A castor under the nose of a pipe crawler hangs on a flat steel leaf spring, which is clamped to an upright aluminium plate. One block goes between plate and leaf, and a second, identical one on the leaf's outer face. Design the block.

The datum is midway between two M8 screws, 52 mm apart on a vertical line, which pass through both blocks and the leaf into the plate. The leaf is 60 mm wide and 5 mm thick. It ends 38 mm above the datum and runs down past the plate's lower edge, 146 mm below the datum.

On hitting an obstacle, the castor pushes back with 910 N, 272 mm below the datum. The leaf must bend without touching the plate. Mud and water. 120 a year.

The inner block's thickness decides whether the leaf can work. With 910 N on the castor, the leaf bends about 8 mm toward the plate at the plate's lower edge. A 12 mm block keeps it clear.

The block is as wide as the leaf, 60 mm, so the leaf is held across its full width where it bends most. Its length is 76 mm, centred on the screws, and its top is flush with the leaf's end. This puts the clamping edge 12 mm beyond the lower screw, and leaves 7.5 mm of metal outside each hole.

The moment there is 910 × 234 mm = 213 N·m. Over this length it pulls about 3.2 kN on the more loaded screw, which an M8 carries easily.

Flat 6061 bar is sawn to length and drilled with two 9 mm holes in a jig. Nothing else is needed, and the same piece serves on both faces.

The model, in build123d:

```python
"""Leaf block, drawn lying flat: the origin is midway between the screws, on one clamping face, and x points up in service."""

from functools import cache
from build123d import *

CLEAR = {3: 3.4, 4: 4.5, 5: 5.5, 6: 6.6, 8: 9, 12: 13.5}
LOW = (Align.CENTER, Align.CENTER, Align.MIN)
YOKE_STEP = 13
BRACKET_PITCH = 4 * YOKE_STEP
BRACKET_HOLES = [(side * BRACKET_PITCH / 2, 0) for side in (-1, 1)]
LEAF_WIDTH = 60
LEAF_BLOCK = (76, 12)


@cache
def make_leaf_block():
    with BuildPart() as block:
        Box(LEAF_BLOCK[0], LEAF_WIDTH, LEAF_BLOCK[1], align=LOW)
        with Locations(*BRACKET_HOLES):
            Hole(CLEAR[8] / 2)
    return block.part


result = make_leaf_block()
```
